Where a pool cleaner's neck leaves its body there is a wide ring-shaped gap. Close it, and give the ring above a firm seat. The piece goes on from above, after the body is closed, and stays for good.

Stations s run up the neck's axis.
- Neck (ASA): 54 mm across, with a fixed flange 62 mm across whose top face is at s = 229.5.
- Side bosses on the neck reach up to s = 201.2.
- Body opening: 69.2 mm across, starting at s = 203.
- Ring above: stands on this piece at s = 232, on a band from 58.8 to 62 mm across. A nut, tightened by hand, presses it down.

The 50 N lifting load bypasses this piece. It sits in sun and chlorinated water and is in plain view. 30,000 a year.

The shape is an upturned cup with a hole in its end. The end plate is 2.5 mm thick and fills the space between the neck's flange and the ring above. The nut's pressure therefore goes straight through the plate into the flange, and the sleeve below carries none of it.

ASA matches the neck, so solvent cement joins the two on the flange, and it stands the sun. The bore is 54.2 mm, a close slide over the neck.

The sleeve is 68 mm across at the top and 68.6 at its foot. The bore centres it on the neck, so the sleeve clears the 69.2 mm opening by 0.3 mm a side at the foot. It reaches down to s = 205, deep enough to hide the gap and clear of the side bosses.

Inside and outside both widen toward the foot, so a two-plate mould parts there and its line is out of sight. A small bevel at the foot guides it into the opening.

CAD program (OpenSCAD, mm):

```openscad
// Neck collar. The blue sleeve between the shells and the neck ring.

$fn = 96;

WALL = 2.5;
PLAY = 0.3;
NECK_R = 34;
NECK_TO = 232;
COLLAR_FROM = 205;
THREAD_D = 54;

foot = NECK_R + PLAY;
inside = NECK_R - WALL;
bore = THREAD_D / 2 + 0.1;

// A solid of revolution about z from [radius, height] corners.
module turned(points) {
    rotate_extrude()
        polygon(points);
}

module collar() {
    turned([
        [inside + PLAY, COLLAR_FROM],
        [foot - 0.4, COLLAR_FROM],
        [foot, COLLAR_FROM + 1],
        [NECK_R, NECK_TO - 0.8],
        [NECK_R - 0.8, NECK_TO],
        [bore, NECK_TO],
        [bore + 0.05, NECK_TO - WALL],
        [inside, NECK_TO - WALL]
    ]);
}

collar();
```
